Two of these pieces close the sides, top and bottom of the connector box behind a welding robot's base, which must keep out dust and splashes to IP54; 800 are needed a year. They fill the 158 mm between two steel end plates, each 380 wide and 238 high with 6 mm corners, and their outside lies flush with the plates' edges. A sheet hood drops over the box and is held on the two side faces, 380 apart, by M5 screws, 99 above mid-height and 30 and 135 from the front end plate, and no screw may open a leak.

The box needs a tight, square skin with few seams. I cut it from 3 mm DC01, which bends and welds well, and fold it into a U: a flat of 368 and two legs of 113.

A closed tube could not come off the press brake, so the skin is split at mid-height, and one blank serves both halves. The inside bend radius is 3, which makes 6 outside and matches the end plates' corners. The strip is 158 wide and fits between the plates, where it is welded all round.

Each leg has two 6.4 mm holes, 99 from the seam, for closed M5 clinch nuts. They give the hood a thread without an opening into the box. The lower half has the same four holes, which no screw uses; their closed nuts keep them tight. That costs four nuts and saves a second part.

The part in build123d (millimetres):

```python
"""Box shell, lying on one side face: x runs from the seam at mid-height to the bend, y rearward from midway between the end plates (the front one is at y = -79), z into the box."""

import math
from collections import namedtuple
from build123d import *

CLINCH = {3: (4.2, 4.2, 12), 4: (5.4, 7.9, 11), 5: (6.4, 8.7, 11), 6: (8.7, 11, 4)}  # clinch nuts, and the M3 standoff: hole, body, height
DUCT_X = -390
Leg = namedtuple("Leg", "long shape holes windows", defaults=((), ()))
Clinch = namedtuple("Clinch", "d on_top", defaults=(True,))
Sheet = namedtuple("Sheet", "thick legs bends", defaults=((),))
THICK = 3
PLATE = 5
BOX_X, BOX_HALF, BOX_Z = -560, 190, (12, 250)
BOX_MID, BOX_TALL = sum(BOX_Z) / 2, (BOX_Z[1] - BOX_Z[0]) / 2
HOOD_X = (-425, -530)
HOOD_SCREW_Z = 230
SPACER = (5.3, 10, 2)


def rectangle(u0, u1, v0, v1, radius=0):
    return [(u0, v0, radius), (u1, v0, radius), (u1, v1, radius), (u0, v1, radius)]


FRAME_X = BOX_X + SPACER[2] + PLATE  # the rear end plate's inner face
SHELL_X, SHELL_HALF, SHELL_LEG = (DUCT_X - PLATE + FRAME_X) / 2, (DUCT_X - PLATE - FRAME_X) / 2, BOX_TALL - 2 * THICK
SHELL_NUTS = [(HOOD_SCREW_Z - BOX_MID, SHELL_X - x, Clinch(5)) for x in HOOD_X]
BOX_SHELL = Sheet(THICK, [Leg(SHELL_LEG, SHELL_HALF, SHELL_NUTS), Leg(2 * (BOX_HALF - 2 * THICK), SHELL_HALF), Leg(SHELL_LEG, SHELL_HALF, [(SHELL_LEG - u, v, nut) for u, v, nut in SHELL_NUTS])], (90, 90))


def bent_corners(points):
    """For each corner (u, v[, radius]) of a closed outline: where its arc begins, its middle and where it ends."""
    flat, out = [Vector(p[0], p[1]) for p in points], []
    for k, (p, here) in enumerate(zip(points, flat)):
        back, on = (flat[k - 1] - here).normalized(), (flat[(k + 1) % len(flat)] - here).normalized()
        half = math.radians(back.get_angle(on)) / 2
        if len(p) > 2 and p[2]:
            reach = p[2] / math.tan(half)
            out.append((here + back * reach, here + (back + on).normalized() * (p[2] / math.sin(half) - p[2]), here + on * reach))
        else:
            out.append((here, None, here))
    return out


def outline(points):
    if sum(a[0] * b[1] - a[1] * b[0] for a, b in zip(points, points[1:] + points[:1])) < 0:
        points = points[::-1]
    arcs, edges = bent_corners(points), []
    for (a, middle, b), (following, _, _) in zip(arcs, arcs[1:] + arcs[:1]):
        if middle is not None:
            edges.append(Edge.make_three_point_arc(a, middle, b))
        if (following - b).length > 1e-6:
            edges.append(Edge.make_line(b, following))
    return Face(Wire(edges))


def pad(at, points, high, taper=0, mode=Mode.ADD):
    """Extrudes (u, v[, fillet]) from the plane, backwards if high is negative."""
    if high < 0:
        at, points = Plane(at.origin, at.x_dir, -at.z_dir), [(u, -v, *r) for u, v, *r in points]
    extrude(at * outline(points), abs(high), dir=at.z_dir, taper=taper, mode=mode)


def rod(at, d, start, end):
    return Solid.make_cylinder(d / 2, end - start, at.offset(start))


def leg_shape(leg):
    return leg.shape if isinstance(leg.shape, list) else rectangle(0, leg.long, -leg.shape, leg.shape)


def bend_axis(sheet, k, at):
    return Axis((at * Pos(sheet.legs[k].long, 0, 2 * sheet.thick if sheet.bends[k] > 0 else -sheet.thick)).position, Plane(at).y_dir * -math.copysign(1, sheet.bends[k]))


def leg_places(sheet):
    """Where each leg's underside lies once the piece is folded."""
    places = [Pos()]
    for leg, angle in zip(sheet.legs, sheet.bends):
        centre = 2 * sheet.thick if angle > 0 else -sheet.thick
        places.append(places[-1] * Pos(leg.long, 0, centre) * Rot(0, -angle, 0) * Pos(0, 0, -centre))
    return places


def thread_of(size):
    """Diameter and pitch of "M5" or "M20x1"."""
    d, _, pitch = size[1:].partition("x")
    return int(d), float(pitch) if pitch else None


def hole_size(d):
    return CLINCH[d.d][0] if isinstance(d, Clinch) else thread_of(d)[0] if isinstance(d, str) else d


sheet = BOX_SHELL

with BuildPart() as piece:
    for k, (leg, at) in enumerate(zip(sheet.legs, leg_places(sheet))):
        pad(Plane(at), leg_shape(leg), sheet.thick)
        for window in leg.windows:
            pad(Plane(at), window, sheet.thick, mode=Mode.SUBTRACT)
        if leg.holes:
            add([rod(Plane(at * Pos(u, v)), hole_size(d), 0, sheet.thick) for u, v, d in leg.holes], mode=Mode.SUBTRACT)
        if k < len(sheet.bends):
            span = [p[1] for p in leg_shape(leg) if p[0] == leg.long]
            revolve(at * (Plane.YZ.offset(leg.long) * outline(rectangle(min(span), max(span), 0, sheet.thick))), bend_axis(sheet, k, at), abs(sheet.bends[k]))

result = piece.part
```
